A robot's forearm is a square tube that slides through a sleeve. This part closes the tube's rear end and stops it from sliding out.

- Tube: 32 mm outside, 25 mm bore. Two countersunk M3 x 8 screws come through its side walls, 8 mm from the end.
- Stop: at full stroke it runs against the sleeve's end face, which has an opening 35 mm wide. Force up to 450 N, often.
- Cables: three, up to 4.5 mm thick, go in one after another. Each leads with a coupling 12 mm in diameter.
- An M25 x 1.5 cable gland with an 8 mm thread seals them at the rear.
- The boom swings past closely, so stay within 46 mm square.
- Quantity: ten a year.

Three jobs meet in one small block: plug, buffer and cable entry. Acetal suits all three. It takes knocks quietly, doesn't scratch the sleeve's paint and cuts cleanly. At ten a year I mill it from bar.

The head is 42 mm square and 20 mm thick. It overlaps the sleeve's opening by 3.5 mm on each side, so 450 N spreads over some 250 mm², under 2 MPa.

A 15 mm tenon, 24.8 mm square, fits the tube's bore. The two M3 screws thread into its sides. At the stop they alone hold the cap to the tube: each takes 225 N on 4.4 mm of thread, which presses on the acetal with 17 MPa on average, about a quarter of its yield strength.

The passage is 14 x 19 mm with round ends. The last coupling is the tight one: 12 mm of coupling beside 4.5 mm cables needs 16.5 mm, and 19 lets it by. The screws sit where the passage is narrow and leaves 5.4 mm of wall. The M25 thread opens the rear of the head.

The model, in CadQuery:

```python
"""End cap."""

import cadquery as cq

PITCH = {2: 0.4, 3: 0.5, 4: 0.7, 5: 0.8, 6: 1, 8: 1.25, 10: 1.5, 12: 1.5, 16: 1.5, 20: 1.5, 25: 1.5}
TUBE = 32
TUBE_WALL = 3.5
CAP_WAY = (14, 19)
CAP_GLAND = 25


def square(size, r, start, end):
    """A square block with rounded corners between two heights."""
    return cq.Workplane("XY", origin=(0, 0, start)).rect(size, size).extrude(end - start).edges("|Z").fillet(r)


def tapped(body, m, grip):
    """Blind thread in the top for a screw that goes grip deep, with the tap's and the drill's run-out."""
    thread, core = grip + 1.5 * PITCH[m], m - PITCH[m]
    return (
        body.faces(">Z")
        .workplane(origin=(0, 0, 0))
        .cboreHole(core, m, thread, depth=thread + 2 * PITCH[m])
    )


tenon = TUBE - 2 * TUBE_WALL - 0.2
cap = square(42, 6, 0, 20).union(square(tenon, 2, -15, 0))
cap = cap.faces(">Z").workplane(origin=(0, 0, 0)).slot2D(CAP_WAY[1], CAP_WAY[0], 90).cutThruAll()
cap = tapped(cap, CAP_GLAND, 8)
cross_hole = cq.Workplane("YZ", origin=(0, 0, -8)).circle(3 / 2).extrude(tenon / 2, both=True)

result = cap.cut(cross_hole)
```
